A robot's brush deck hangs on two wide parallel links, one above the other, and a pair of uprights on its sheet-metal hood has to hold the links' rear shafts; that makes 300 uprights a year, wet with detergent. Taking the floor and the brush roller's axis as datum, with the deck lowered, the hood's flat top is at 120 and reaches from 65 ahead of the axis to 107 behind, the 10 mm shafts lie 31 ahead at heights of 150 and 220, and the links' bushes end 61 from the centreline. If the deck catches on a sill 20 high with both drive wheels at full pull, each upright takes about 1,600 N at the lower shaft and 1,050 N the other way at the upper.

Both forces lie in the upright's own plane, so a flat plate on edge is enough. It is 3 mm 304 stainless, laser cut, welded to the hood and powder coated; a deck that is always wet would rust from any scratch in plain steel.

Bending is worst at the lower shaft, with 1,050 × 70 = 74 N m. The plate is 53 mm wide there, and with the hole taken out that gives about 70 MPa. At the hood 57 N m are left, on a foot of 60 mm. Toward the top, where little bending is left, the plate narrows to 27.

The holes are 10.3 for the 10 mm shafts, and the lower one sees 1,600 / 30 = 53 MPa. The plate ends 14 above the upper hole. Its inner face stands 61.5 from the centreline, 0.5 clear of the bushes.

The part in build123d (millimetres):

```python
"""Deck post."""

import math
from build123d import *

SHEET = 3
LINK = 70
EAR_X = 61.5
SHAFT_D = 10
LIFT = 42
ROLLER_Y = 325
DECK_UP = 18
HOOD_Z = 120
DECK_PIVOT_Y = -31
DECK_PIVOT_Z = (150, 220)
SWING_Y = 645
SQUEEGEE_UP = 15
HEAD_PIVOT_Y = 62
HEAD_PIVOT_Z = (170, 230)
UP = (0, 0, 1)
LEFT = (1, 0, 0)


def along(x):
    """Sketched in y and z; it faces left."""
    return Plane.YZ.offset(x)


def seat(point, normal=UP, x_dir=None):
    """The place of a screw or fitting: z points out of the work."""
    normal = Vector(normal).normalized()
    if x_dir:
        x_dir = Vector(x_dir) - normal * Vector(x_dir).dot(normal)
    return Plane(Vector(point), x_dir=x_dir, z_dir=normal).location


def outline(plane, points, radius=0):
    with BuildSketch(plane) as shape:
        Polygon(*points, align=None)
        if radius:
            fillet(shape.vertices(), radius)
    return shape.sketch


def slab(plane, points, thickness, radius=0, mode=Mode.ADD):
    """Sketches an outline on the plane and extrudes it."""
    extrude(outline(plane, points, radius), amount=abs(thickness), dir=plane.z_dir * math.copysign(1, thickness), mode=mode)


def bore(places, d, depth=12):
    with Locations(*places):
        Hole(d / 2, depth)


DECK, SQUEEGEE = Pos(0, ROLLER_Y, DECK_UP), Pos(0, SWING_Y, SQUEEGEE_UP)
DECK_TILT, HEAD_TILT = (math.degrees(math.asin((rise - LIFT / 2) / LINK)) for rise in (DECK_UP, SQUEEGEE_UP))
LINKS = [origin * Pos(0, y, z) * Rot(X=tilt) * Pos(0, -LINK, 0)
         for origin, y, zs, tilt in ((DECK, DECK_PIVOT_Y, DECK_PIVOT_Z, DECK_TILT), (SQUEEGEE, HEAD_PIVOT_Y, HEAD_PIVOT_Z, HEAD_TILT)) for z in zs]
PIVOTS = [(link * Pos(0, y, 0)).position for link in LINKS for y in (0, LINK)]


def shaft_holes(pivots, origin=Location()):
    bore([origin.inverse() * seat(p + Vector(EAR_X, 0, 0), LEFT) for p in pivots], SHAFT_D + 0.3, 5)


with BuildPart() as plate:
    top = DECK_PIVOT_Z[1] + 14
    slab(along(EAR_X), [(DECK_PIVOT_Y - 10, HOOD_Z), (DECK_PIVOT_Y + 50, HOOD_Z), (DECK_PIVOT_Y + 14, top), (DECK_PIVOT_Y - 13, top), (DECK_PIVOT_Y - 13, HOOD_Z + 12)], SHEET, 2)
    shaft_holes(PIVOTS[1:4:2], DECK)

result = plate.part
```
